- 40 a year, two in each robot.
- Each closes an opening in the floor of the base from below and carries one electronic unit, which comes out with it for service.
- Datum: the opening's centre, on the floor's underside; x is the long way.
- Opening: 232 by 116 mm, in 3 mm aluminium floor.
- M5 nuts are fixed in the floor at x = ±125, y = ±45.
- Unit: either a motor driver, 150 by 100 by 52 mm and 0.52 kg, or a computer, 150 by 110 by 50 mm and 0.85 kg, which gives off up to 25 W. Both have 2 mm ears with 4.5 mm holes at x = ±82, y = 0.
- The unit's heat should pass into the floor.
- Room below the floor: 272 by 150 mm. A cover closes it off from the shop floor.

One plate has to be lid, tray and heat path. I cut it from 3 mm 5052; the load is under 1 kg, so a flat sheet needs no folds.

It measures 268 by 132 mm. That laps the opening by 18 mm at each end and 8 mm along each side, inside the room given. The plate is powder-coated all over: across so wide an overlap, a thin coat warms the unit by only a few degrees.

Four 6 mm holes at ±125, ±45 let M5 screws find the fixed nuts with 0.5 mm to spare all round. Two 4 mm holes at x = ±82 take pressed-in M4 studs. With studs the unit is nutted on at the bench, and nobody has to hold a screw head from below. Both units share the same ear spacing, so one hatch serves either. The corners have an 8 mm radius.

CAD program (FreeCAD, mm):

```python
"""Centre hatch. z = 0 is the plate's underside; the brief's datum, the floor's underside, lies on its top at z = 3."""

import FreeCAD as App
import Part
from FreeCAD import Vector

TRAY_T = 3
HATCH_SIZES = {"centre": ((268, 132), (232, 116), (250, 90)), "side": ((340, 108), (300, 80), (320, 40)), "short": ((200, 108), (160, 80), (180, 40))}
HATCHES = [("Centre hatch", "centre", (0, 212), 0, {"Motor driver": 0}), ("Centre hatch", "centre", (0, -212), 0, {"Computer": 0}),
           ("Fuse hatch", "side", (221, -100), -90, {"Fuse block": -40, "Pack fuses": 90}),
           ("Board hatch", "side", (-221, -100), -90, {"Converter": 90}),
           ("Safety hatch", "short", (221, 190), -90, {"Safety controller": 0})]  # piece, kind, middle, turn, units along it
UNITS = {"Motor driver": (150, 100, 52), "Computer": (150, 110, 50), "Converter": (74, 74, 32), "Fuse block": (90, 50, 35), "Pack fuses": (70, 40, 26),
         "Safety controller": (120, 60, 50)}
FUSE_LIDS = {"Fuse block": (76, 40), "Pack fuses": (56, 30)}
EAR = 14
IO_HOLES = [(x, y) for x in (-45, 45) for y in (-30, 30)]
IO_ALONG = -40
SIGNS = (-1, 1)


def ear_holes(length, at=(0, 0)):
    return [(at[0] + s * (length + EAR) / 2, at[1]) for s in SIGNS]


def moved(points, by):
    return [(x + by[0], y + by[1]) for x, y in points]


def grid(length, width):
    return [(sx * length / 2, sy * width / 2) for sx in SIGNS for sy in SIGNS]


def unit_studs(units):
    return [p for name, along in units.items() for p in ear_holes(UNITS[name][0], (along, 0))]


def rounded_plate(length, width, radius, along=0):
    box = Part.makeBox(length, width, TRAY_T, Vector(along - length / 2, -width / 2, 0))
    return box.makeFillet(radius, [e for e in box.Edges if e.BoundBox.ZLength > TRAY_T / 2])


def holes(points, radius):
    return [Part.makeCylinder(radius, TRAY_T + 2, Vector(x, y, -1)) for x, y in points]


name = "Centre hatch"

_, kind, _, _, units = next(hatch for hatch in HATCHES if hatch[0] == name)
plate, _, screws = HATCH_SIZES[kind]
hatch = rounded_plate(*plate, 8)
cuts = [rounded_plate(*[size + 2 for size in FUSE_LIDS[holder]], 4, units[holder]) for holder in filter(FUSE_LIDS.get, units)]
cuts += holes(grid(*screws), 3)
cuts += holes(unit_studs(units), 2)
if name == "Board hatch":
    cuts += holes(moved(IO_HOLES, (IO_ALONG, 0)), 2.1)

result = hatch.cut(cuts)
Part.show(result)
```
